A floating skirt surrounds the water jets of a tank crawler and slides on the steel at up to 8 m/min, over weld seams 3 mm high. This ring is its running surface. It sits under a brush flange whose underside is 15 mm above the tank, with eight M5 screws on a 468 mm circle passing up into the skirt plate. The brush seals the 0.2 bar vacuum on a 416 mm diameter, and its bristles spread to 424 mm at the wall; air from outside must always reach them. The skirt plate above is 580 mm across. Springs press down with 150 N, and the vacuum adds up to 110 N. Wet grit and paint chips lie on the wall. Yearly need: 40.

It should slide on wet steel, wear in place of the skirt and never seal. HDPE sheet does the first two and is routed to shape. The ring runs from 444 to 492 mm, which leaves 10 mm beside the spread bristles.

Both lower edges have 30 degree ramps 8 mm wide. They rise 4.6 mm, so a 3 mm seam meets a slope from either side.

If the sole sealed, the vacuum would act out to 460 mm and add about 600 N. So 24 radial vents of 6 mm, well above the sole, let air through to the brush.

The screw heads sit in 10 mm counterbores 8 mm deep. That leaves 7 mm of plastic under each head's grip and 3 mm of wear before a head touches the tank. The ramps set an earlier limit: after 1.6 mm of wear they rise only 3 mm, and beyond that a seam strikes the upright edge. So the ring is changed at 1.5 mm of wear.

The part in CadQuery (millimetres):

```python
"""Wear ring. Both edges ride over weld seams. It lies outside the brush, and its vents keep it from sealing."""

from math import radians, tan
import cadquery as cq

CLEARANCE = {3: 3.2, 4: 4.5, 5: 5.5, 6: 6.6, 8: 9, 10: 11, 16: 17.5}  # ISO 273 medium, but fine for M3
BETWEEN_SCREWS = 22.5  # half the step of a circle of eight
WEAR_BORE, WEAR_D, WEAR_T, WEAR_GRIP, WEAR_RAMP, WEAR_RAMP_ANGLE = 444, 492, 15, 7, 8, 30
WEAR_PCD = (WEAR_BORE + WEAR_D) / 2
WEAR_VENT_D, WEAR_VENT_Z, WEAR_VENT_COUNT = 6, 10, 24

WEAR_RISE = WEAR_RAMP * tan(radians(WEAR_RAMP_ANGLE))
WEAR_SECTION = [
    (WEAR_BORE / 2, WEAR_RISE),
    (WEAR_BORE / 2 + WEAR_RAMP, 0),
    (WEAR_D / 2 - WEAR_RAMP, 0),
    (WEAR_D / 2, WEAR_RISE),
    (WEAR_D / 2, WEAR_T),
    (WEAR_BORE / 2, WEAR_T),
]

piece = cq.Workplane("XZ").polyline(WEAR_SECTION).close().revolve(360, (0, 0), (0, 1))

# Screw holes, with the heads sunk from below
screws = cq.Workplane("XY").polarArray(WEAR_PCD / 2, BETWEEN_SCREWS, 360, 8)
piece = piece.cut(screws.circle(CLEARANCE[5] / 2).extrude(WEAR_T))
sinks = cq.Workplane("XY").polarArray(WEAR_PCD / 2, BETWEEN_SCREWS, 360, 8)
piece = piece.cut(sinks.circle(10 / 2).extrude(WEAR_T - WEAR_GRIP))

# Radial vents, running 0.5 past the ring at both ends
vent = cq.Solid.makeCylinder(
    WEAR_VENT_D / 2, (WEAR_D - WEAR_BORE) / 2 + 1, cq.Vector(-0.5, 0, 0), cq.Vector(1, 0, 0)
)
vents = (
    cq.Workplane("XY", origin=(0, 0, WEAR_VENT_Z))
    .polarArray(WEAR_BORE / 2, 0, 360, WEAR_VENT_COUNT)
    .eachpoint(lambda loc: vent.moved(loc), useLocalCoordinates=True)
)

result = piece.cut(vents)
```
